We need the wall that closes the cable end of a folded steel switch box and carries the cover's hinges. The box is a channel of 1.5 mm sheet, 245 wide and 124 deep outside, with 1.5 mm inside bend radii. The wall goes between its sides, outer face flush with the channel's end.

Measure y from one side's outer face and z from the back's outer face. Two butt hinges are screwed on outside through a packing plate, with M3 screws at y 38, 72, 173 and 207, all at z 98.7. The cover weighs 1.8 kg and swings about an upright pin, its centre 260 mm out. The hinges stand 135 mm apart. Dry indoor use; the box is painted once its walls are in.

Hung open, the cover pulls on each hinge with about 18 N x 260 / 135 = 35 N, which 1.5 mm sheet carries with the packing plate under the hinges. So the wall is the same DC01 sheet as the box, laser-cut and folded.

Its two sides turn 16 mm into the box as laps. They lie flat against the channel's walls, where a spot-welding gun can reach them, and the wall is 242 mm over them to fit between. It stands on the inside of the back and rises 122.5 mm to the box's rim.

The channel's inside radii would hold the lower corners off, so both are cut back to 6 mm from the sides' outer faces and 3 mm from the back's. Four 3.6 mm holes give the M3 hinge screws room to line up. Paint follows welding.

The model, in CadQuery:

```python
"""Load end."""

import cadquery as cq

WIDTH = 245
DEPTH = 124
SHEET = 1.5
END_LAP = 16
COVER_RIM = 16
HINGES_Y = (55, WIDTH - 55)
HINGE_Z = DEPTH + SHEET - COVER_RIM - 2
HINGE_HOLES = 34
HINGE_EDGE = 8.8
HINGE_CLEAR = 3.6

HINGE_SCREWS = [y + side * HINGE_HOLES / 2 for y in HINGES_Y for side in (-1, 1)]
holes = [(y, HINGE_Z - HINGE_EDGE) for y in HINGE_SCREWS]

inside = (
    cq.Workplane("XY", origin=(SHEET, 2 * SHEET, SHEET))
    .box(END_LAP - SHEET, WIDTH - 4 * SHEET, DEPTH - SHEET, centered=False)
    .edges("|Z and <X")
    .fillet(SHEET)
)
wall = (
    cq.Workplane("XY", origin=(0, SHEET, SHEET))
    .box(END_LAP, WIDTH - 2 * SHEET, DEPTH - SHEET, centered=False)
    .edges("|Z and <X")
    .fillet(2 * SHEET)
    .cut(inside)
)

# clears the box's bends
wall = wall.cut(
    cq.Workplane("XY")
    .pushPoints([(0, 0), (0, WIDTH)])
    .rect(3 * END_LAP, 8 * SHEET)
    .extrude(2 * SHEET)
)

wall = wall.cut(
    cq.Workplane("YZ").pushPoints(holes).circle(HINGE_CLEAR / 2).extrude(SHEET)
)

result = wall
```
